- Light bar across the rear of a delivery robot, so that people behind see it. One in each robot, 1,500 a year.
- Datum: centre of its window in the rear cover.
- The window is 356 x 15 mm with 4 mm corners, in a wall 3.5 mm thick.
- The wall curves in plan: about 1,297 mm radius to 145 mm either side of centre, then about 100 mm radius. It leans outward by 0.8 degrees as it rises.
- The light source is an LED strip in a soft silicone sleeve, 349 x 8 x 2 mm when bent to the wall and measured straight across; along the curve it is about 352 mm long. Its lead leaves squarely from its back, 130 mm from centre toward the robot's left. It must stay in place without screws, facing out.
- The lens goes in from inside the cover.
- Wiped with a wet cloth, and bumped by chairs.

It has to spread light, close the window and hold the strip, and one moulding does all three. Diffusing polycarbonate stands knocks better than acrylic.

The front part fills the window with about 0.2 mm of room above and below and 0.5 mm at each end, and stops 0.6 mm below the cover's face, so a chair's leg meets the cover first. A level rung does not: one 20 mm thick can sink 3.4 mm into a window 15 mm high, so it bears on the lens. Behind the wall a flange 1.35 mm thick reaches 3 mm past the window on every side. It stops the lens from being pushed out and gives the glue a closed path against water. Against a push inward only the glue holds, so it must be a structural one.

At the two ends 0.2 mm of room would be too little. If shrinkage varies by 0.1% in both the lens and the cover, that makes 0.7 mm over 356 mm, against 0.4 mm of room in all. So the front part is 0.3 mm shorter at each end, which leaves 0.5 mm there and 1 mm in all; the flange still closes the gap.

On the back stands a rim 1.2 mm thick and 2.4 mm high. Its inside is about 0.1 mm tight at its foot on each side of the sleeve, so the soft strip presses in and needs no clips.

All faces follow the cover's curve and lean. A flat bar would stand off the wall by many millimetres at its ends. The mould opens straight to the rear, along the way the lens is fitted. Without draft the sides that run that way would drag in the mould. They have about 1 degree, which takes about 0.05 mm off each side of the front part at its face and 0.04 mm off each side of the rim at its edge; the rim still grips the sleeve, by about 0.06 mm at the sleeve's back. The draft is measured from the curved wall. From a flat plane, the lens's bow of about 17 mm would add 0.3 mm between its ends and its middle, and the rim would lose its grip.

The part in CadQuery (millimetres):

```python
"""Tail lens, drawn where it sits in the robot: x to the robot's left, y to the rear, z up from the floor.

The centre of the window, at the cover's face, lies at (0, 264.6, 171). The band is the rear cover.
"""

from math import asin, cos, degrees, radians, sin, tan
import cadquery as cq

LEFT = 1
RIGHT = -1
SIDES = (LEFT, RIGHT)
HALF_W, HALF_L, CROWN_R, CORNER_R, SIDE_TAPER = 243, 268, 1300, 104, 2
BAND_Z = 85
BAND_TOP = 205
BAND_IN = 3.5
BAND_WALL = 3.5
BAND_DRAFT = 0.8
TAIL_Z, TAIL_W, TAIL_H = 171, 356, 15
DRAFT = 1
CROWN_END = degrees(asin((HALF_W * cos(radians(SIDE_TAPER)) - CORNER_R + (CROWN_R - HALF_L) * sin(radians(SIDE_TAPER))) / (CROWN_R - CORNER_R))) - SIDE_TAPER
CORNER_END = 90 - SIDE_TAPER
CORNER_X, CORNER_Y = (CROWN_R - CORNER_R) * sin(radians(CROWN_END)), HALF_L - CROWN_R + (CROWN_R - CORNER_R) * cos(radians(CROWN_END))


def slope(angle):
    return tan(radians(angle))


def corner(angle, inset):
    """The point of the plan's corner whose normal stands at that angle from the y axis."""
    return CORNER_X + (CORNER_R - inset) * sin(radians(angle)), CORNER_Y + (CORNER_R - inset) * cos(radians(angle))


def side_x(y, inset):
    return HALF_W - inset / cos(radians(SIDE_TAPER)) - abs(y) * slope(SIDE_TAPER)


def band_inset(z):
    return BAND_IN + (BAND_TOP - 10 - z) * slope(BAND_DRAFT) - 0.4


def pane(w, h, r):
    return cq.Sketch().rect(w, h).vertices().fillet(r)


def plan(inset, z):
    (ax, ay), (mx, my), (bx, by) = (corner(a, inset) for a in (CROWN_END, 45, CORNER_END))
    path = cq.Workplane("XY", origin=(0, 0, z)).moveTo(bx, -by)
    for s in SIDES:
        path = (
            path.lineTo(s * side_x(0, inset), 0)
            .lineTo(s * bx, s * by)
            .threePointArc((s * mx, s * my), (s * ax, s * ay))
            .threePointArc((0, s * (HALF_L - inset)), (-s * ax, s * ay))
            .threePointArc((-s * mx, s * my), (-s * bx, s * by))
        )
    return path.close().val()


def tiers(*rows):
    """The plan lofted through rows of (inset, height)."""
    return cq.Workplane(obj=cq.Solid.makeLoft([plan(inset, z) for inset, z in rows], True))


def band_face(inset):
    """The band's drafted wall at a depth under its face."""
    return tiers(*((band_inset(z) + inset, z) for z in (BAND_Z - 10, BAND_TOP + 10)))


def drafted(more, foot, tip, shorter=0):
    """The window grown by more, between two depths under the band's face; its sides narrow from foot to tip by the mould's draft."""
    way = 1 if tip < foot else -1  # toward the rear, or into the robot
    lean, past = way * slope(DRAFT), foot + 8 * way
    x = TAIL_W / 2 + more - shorter
    y = CORNER_Y + ((CORNER_R - band_inset(TAIL_Z) - foot) ** 2 - (x - CORNER_X) ** 2) ** 0.5  # where the foot ends
    panes = [
        pane(2 * (x - run * lean), TAIL_H + 2 * more + 0.2, 4.1 + more + run * lean).moved(cq.Location((0, 0, -run)))
        for run in (-10, 30)
    ]
    ends = cq.Workplane("XZ", origin=(0, y, TAIL_Z)).placeSketch(*panes).loft(ruled=True)
    high, low = (TAIL_H / 2 + more + (depth - foot) * lean for depth in (past, tip))
    sides = tiers(*((band_inset(TAIL_Z + up) + depth, TAIL_Z + up) for up, depth in ((-high, past), (-low, tip), (low, tip), (high, past))))  # they follow the wall's curve
    if way == 1:
        return ends.intersect(sides).cut(band_face(foot))
    return ends.intersect(band_face(foot)).cut(sides)


# the rim for the strip
rim = drafted(-2.4, BAND_WALL + 1, BAND_WALL + 3.8).cut(drafted(-3.55, BAND_WALL + 4, BAND_WALL + 0.9))

lens = (
    drafted(3, BAND_WALL + 1.4, BAND_WALL + 0.05)
    .union(drafted(-0.2, BAND_WALL + 0.7, 0.6, 0.3))  # shorter at each end, for shrinkage
    .union(rim)
)

result = lens
```
